- An upper edge member for a sheet-metal equipment box, running from front to rear along one side.
- Datum: the outer front corner, at the underside of the lid.
- Corner posts stand with their outer faces at 0 and 314.6 mm; their tops end 20 mm below the lid.
- At both ends it meets a cross beam with a 20 mm top flange and a 20 mm upright flange, cut at 45 degrees.
- The side wall, 1.2 mm sheet, lies against its outer face. The lid lies on top.
- A handrail foot stands on the lid at the front corner. A push of 200 N on the rail puts about 100 N up or down there.
- Equipment fills the box, so it should reach less than 30 mm inward.
- 800 per year, in humid air.

Two sheets meet at this edge, one upright and one flat, so the member needs a face for each. Equal angle, 20 x 20 x 2, gives both and leaves the inside of the box open. A square tube would also fit, but it would add a closed cavity and two walls that nothing uses.

Its upright flange fills the 20 mm between post and lid. The 100 N from the handrail acts almost over the post, so mild steel S235 is ample, and it welds easily to the thin wall.

The angle is sawn from stock with a 45 degree mitre at each end: 314.6 mm long at the outer face and 274.6 at the flange's inner edge. The mitres let the flanges of both beams meet flush, so the lid lies flat across the corner.

CAD program (build123d, mm):

```python
"""Side beam, drawn upside down: x = 0 is the middle of its length, y = 0 its outer face, and z = 0 the face under the lid, from which the upright flange points to +z."""

from build123d import *

SIDES = (-1, 1)  # the beam's two ends
LENGTH = 2300
BOX_L = 320
WALL_T = 1.2
BOX_X = LENGTH - BOX_L
ANGLE, ANGLE_T = 20, 2  # frame of the box
FOAM_GAP = 3
INNER_X = BOX_X + WALL_T
OUTER_X = LENGTH - WALL_T - FOAM_GAP


def angle_bar(length):
    with BuildPart(mode=Mode.PRIVATE) as bar:
        with BuildSketch(Plane.YZ):
            Rectangle(ANGLE, ANGLE_T, align=Align.MIN)
            Rectangle(ANGLE_T, ANGLE, align=Align.MIN)
        extrude(amount=length / 2, both=True)
    return bar.part


stock = angle_bar(OUTER_X - INNER_X)
length = OUTER_X - INNER_X

with BuildPart() as member:
    add(stock)
    for side in SIDES:
        split(bisect_by=Plane(origin=(side * length / 2, 0, 0), z_dir=(side, 1, 0)), keep=Keep.BOTTOM)

result = member.part
```
